Links ball nut and rod inside an electric cylinder, guides them in the barrel and keeps them from spinning. Datum: the face on the nut's flange, z toward the rod, mm.

- Ball nut: body 28 × 37 reaching up from the datum; M5 screws come through its flange at 45° on a 38 circle.
- Rod: thread M28 × 1.5, lower end at z 41, bore 22. A 21.6 bush on the screw's tip must pass through at assembly.
- Barrel: bore 58 H8, with grooves 8.3 wide out to radius 32 on the -y, +x and -x sides.
- A switch outside the barrel senses a 5 × 4 magnet strip at z 16.5.
- A grease nozzle reaches in from +y at z 30.
- The upper buffer, a ring 55/35, is met at z 61.
- 4,000 N, 7.2 N m, 500 mm/s. The hollow rod must breathe.
- 360 a year.

Nut seat, rod thread and guide must be coaxial, so the body is turned from 6061-T6, 56.5 mm in diameter and 61 mm long. It never touches the barrel. A 10 mm wide groove holds a wear ring, and three milled slots, 8 × 38 mm, hold acetal keys that reach into the barrel's grooves. At 7.2 N m the keys share 240 N on about 250 mm² of flank, roughly 1 MPa.

The magnet's groove lies between ring and keys. Four M5 threads take the nut's screws.

Grease enters at a sunk M6 port on the side without a key. A gallery round the nut's bore leads it to a 3 mm hole under each key. A 22.5 mm passage lets the tip bush through, and a 2 mm hole vents the rod.

The model, in FreeCAD:

```python
"""Piston."""

import math
import FreeCAD as App
import Part
from FreeCAD import Vector


def cos(angle):
    return math.cos(math.radians(angle))


def grid(x, y, x0=0, y0=0):
    """Four places at plus and minus x and y about (x0, y0)."""
    return [(x0 + x, y0 + y), (x0 - x, y0 + y), (x0 - x, y0 - y), (x0 + x, y0 - y)]


PITCH = {3: 0.5, 4: 0.7, 5: 0.8, 6: 1, 8: 1.25, 10: 1.5, 12: 1.75}  # ISO metric coarse
LEAD_IN = 0.5
RELIEF = 3
BARREL_BORE = 58
GUIDE_TURNS = (-90, 0, 90)
REGISTER_PLAY = 0.06
NUT_D = 28
NUT_L = 37
NUT_THREAD = 12
NUT_HOLES = grid(19 * cos(45), 19 * cos(45))
PISTON_D, PISTON_L, PISTON_WAY, ROD_SOCKET = 56.5, 61, 22.5, 20
RING_Z, RING_W, RING_GROOVE = 2, 10, BARREL_BORE - REGISTER_PLAY - 3
GUIDE_W, GUIDE_L, GUIDE_H, GUIDE_FLOOR, GUIDE_Z = 8, 38, 7.5, 24, 40  # 255 mm2 of flank in all: 0.9 MPa at 7.2 N m
MAGNET_W = 5
MAGNET_GROOVE = 48
MAGNET_Z = 16.5
VENT_D, VENT_Z = 2, 39.5  # it airs the hollow rod
NIPPLE, NIPPLE_HOLE = 6, 12  # the keys' grease port, M6, and the wider hole that sinks its nipple
GREASE_WAY, GREASE_OFF, GALLERY_D = 3, 10, 32  # a gallery round the ball nut feeds a hole in each key, off its middle
GREASE_Z = GUIDE_Z - GREASE_OFF
ROD_THREAD = 28

X, Z = Vector(1, 0, 0), Vector(0, 0, 1)
XY = App.Placement()
XZ = App.Placement(Vector(), App.Rotation(X, 90))  # its normal is -y


def holes(body, points, d, z0, z1, plane=XY):
    tools = [Part.makeCylinder(d / 2, abs(z1 - z0), Vector(x, y, min(z0, z1))).transformed(plane.toMatrix())
             for x, y in points]
    return body.cut(tools)


def blind_threads(body, points, thread, z, depth, plane=XY):
    """Tapped from the face at z, downward if depth is negative; the core hole goes three pitches further."""
    body = holes(body, points, thread, z, z + depth, plane)
    return holes(body, points, thread - PITCH[thread], z, z + depth + math.copysign(3 * PITCH[thread], depth), plane)


def disc(d, z0, z1):
    return Part.makeCylinder(d / 2, abs(z1 - z0), Vector(0, 0, min(z0, z1)))


def turned(profile):
    """A body of revolution about z from (diameter, z) points."""
    points = [Vector(d / 2, 0, z) for d, z in profile]
    section = Part.Face(Part.makePolygon(points + points[:1]))
    return section.revolve(Vector(), Z, 360)


def chamfered(d, z0, z1, edge=LEAD_IN):
    return [(d - 2 * edge, z0), (d, z0 + edge), (d, z1 - edge), (d - 2 * edge, z1)]


def slot(length, width, height):
    """A round-ended bar along x, standing on the XY plane."""
    r = width / 2
    a = length / 2 - r
    outline = Part.Wire([
        Part.LineSegment(Vector(-a, -r, 0), Vector(a, -r, 0)).toShape(),
        Part.Arc(Vector(a, -r, 0), Vector(a + r, 0, 0), Vector(a, r, 0)).toShape(),
        Part.LineSegment(Vector(a, r, 0), Vector(-a, r, 0)).toShape(),
        Part.Arc(Vector(-a, r, 0), Vector(-a - r, 0, 0), Vector(-a, -r, 0)).toShape(),
    ])
    return Part.Face(outline).extrude(Vector(0, 0, height))


NUT_TOP, SOCKET_FLOOR = NUT_L + 1, PISTON_L - ROD_SOCKET
PISTON_INSIDE = [(NUT_D + 2 * LEAD_IN, 0), (NUT_D, LEAD_IN), (NUT_D, NUT_TOP), (PISTON_WAY, NUT_TOP), (PISTON_WAY, SOCKET_FLOOR),
                 (ROD_THREAD + 0.5, SOCKET_FLOOR), (ROD_THREAD + 0.5, SOCKET_FLOOR + RELIEF), (ROD_THREAD, SOCKET_FLOOR + RELIEF), (ROD_THREAD, PISTON_L - LEAD_IN), (ROD_THREAD + 2 * LEAD_IN, PISTON_L)]
KEY_SEATS = [App.Placement(Vector(), App.Rotation(Z, turn))
             * App.Placement(Vector(0, -GUIDE_FLOOR, GUIDE_Z), App.Rotation(X, 90) * App.Rotation(Z, 90))
             for turn in GUIDE_TURNS]  # their floors; x along the piston's axis

piston = turned([*chamfered(PISTON_D, 0, PISTON_L), *reversed(PISTON_INSIDE)])
piston = piston.cut(turned(grid(PISTON_D / 2, RING_W / 2, RING_GROOVE + PISTON_D / 2, RING_Z + RING_W / 2)))  # for the wear ring
piston = piston.cut(turned(grid(PISTON_D / 2, MAGNET_W / 2, MAGNET_GROOVE + PISTON_D / 2, MAGNET_Z)))  # for the magnet
piston = piston.cut(disc(GALLERY_D, GREASE_Z - GREASE_WAY / 2, GREASE_Z + GREASE_WAY / 2))
piston = blind_threads(piston, NUT_HOLES, 5, 0, NUT_THREAD)
for seat in KEY_SEATS:
    piston = piston.cut(slot(GUIDE_L, GUIDE_W, GUIDE_H).transformed(seat.toMatrix()))
    piston = holes(piston, [(-GREASE_OFF, 0)], GREASE_WAY, -GUIDE_FLOOR, 0, seat)
piston = holes(piston, [(0, VENT_Z)], VENT_D, 0, -PISTON_D, XZ)
for d, floor in ((NIPPLE, 0), (NIPPLE_HOLE, GUIDE_FLOOR)):
    piston = holes(piston, [(0, GREASE_Z)], d, -floor, -PISTON_D, XZ)

result = piston
Part.show(result)
```
